- Floor and rear of a dark chamber that spilled buffer can reach. No light may enter from the vented cabinet around it.
- x from the middle, y back from the front frame's face, z from the bench (mm).
- Side walls: inner faces at x ±158; no joint may leak light.
- Front frame: back face y 1.5; the mouth's lower edge is at z 35.
- Camera deck: underside z 391. Its rear flange, inner face y 296.5, hangs to z 377.5; inside bend radius 1.5.
- Drawer: lowest screw ends z 47.6, rear y 248, with a cable loop behind that takes about 45. A tray 7 high is stored beneath.
- The cable leaves at x 54, z 75, through a sealing grommet for a 10 mm hole.
- Base pan: top z 19.5.
- 10 to 35 °C; 800 a year.

Spilled buffer can reach the rear corner, so floor and back are one sheet with a fold there instead of a weld. It is 1.5 mm DC01 steel, laser-cut, bent and coated matt black with the rest of the box. At 316 mm wide it butts between the side walls, where seams can run unbroken.

The floor's top is at z 39. That leaves 8.6 mm under the drawer, enough for the 7 mm tray. The back's inner face is at y 295, 47 mm behind the drawer, for the cable loop.

In front, a lip turns down behind the frame to z 25. It overlaps the frame by 10 mm below the mouth and so covers the gap under the floor.

The back ends at z 389.5, 1.5 mm under the deck, to clear the deck's bend radius. The deck's flange overlaps it by 12 mm, so no light passes straight in. The only hole is the 10 mm one for the cable's grommet.

The part in build123d (millimetres):

```python
"""Chamber floor. Floor and back wall in one."""

from math import copysign
from build123d import *

UP = (0, 0, 1)
BACK = (0, 1, 0)
CUT = Mode.SUBTRACT
UNDER = (Align.CENTER, Align.CENTER, Align.MAX)
T = 1.5
M = T / 2  # from a face to the middle of the sheet
BOX_X, BOX_BACK, FLOOR, CEILING = 158, 295, 39, 391
WALL_TOP = CEILING - T
AXIS_Y = 138  # the optical axis, over the middle of the glass
DRAWER_Y = (11.5, 248)
PAN_T = 2
PAN_X = 86
CABLE_X, CABLE_Z = 54, 75  # the drawer's cable


def at(point, way=UP, along=None):
    """A seat at that point, whose z looks the given way."""
    return Plane(point, x_dir=along, z_dir=way).location


def below(seats, depth):
    return [seat * Pos(0, 0, -depth) for seat in seats]


WALL_GROMMET, DRAWER_GROMMET, PAN_GROMMET = (at((CABLE_X, y, CABLE_Z), BACK) for y in (BOX_BACK + M, DRAWER_Y[1] - M, AXIS_Y + PAN_X + PAN_T / 2))


def bent(plane, middle, start, end, t=T, radius=None):
    """Sheet folded along its middle line, from start to end along the plane's axis."""
    way = copysign(1, sum(plane.z_dir))
    with BuildPart() as sheet:
        with BuildSketch(plane.offset(way * start)):
            with BuildLine():
                FilletPolyline(*middle, radius=radius or 1.5 * t)
            trace(line_width=t)
        extrude(amount=way * (end - start))
    return sheet.part


def drill(seats, d, depth=8):
    with Locations(*seats):
        Cylinder(d / 2, depth, align=UNDER, mode=CUT)


z = FLOOR - M
with BuildPart() as floor:
    add(bent(Plane.YZ, [(T + M, FLOOR - 14), (T + M, z), (BOX_BACK + M, z), (BOX_BACK + M, WALL_TOP)], -BOX_X, BOX_X))
    drill(below([WALL_GROMMET], -T), 10)

result = floor.part
```
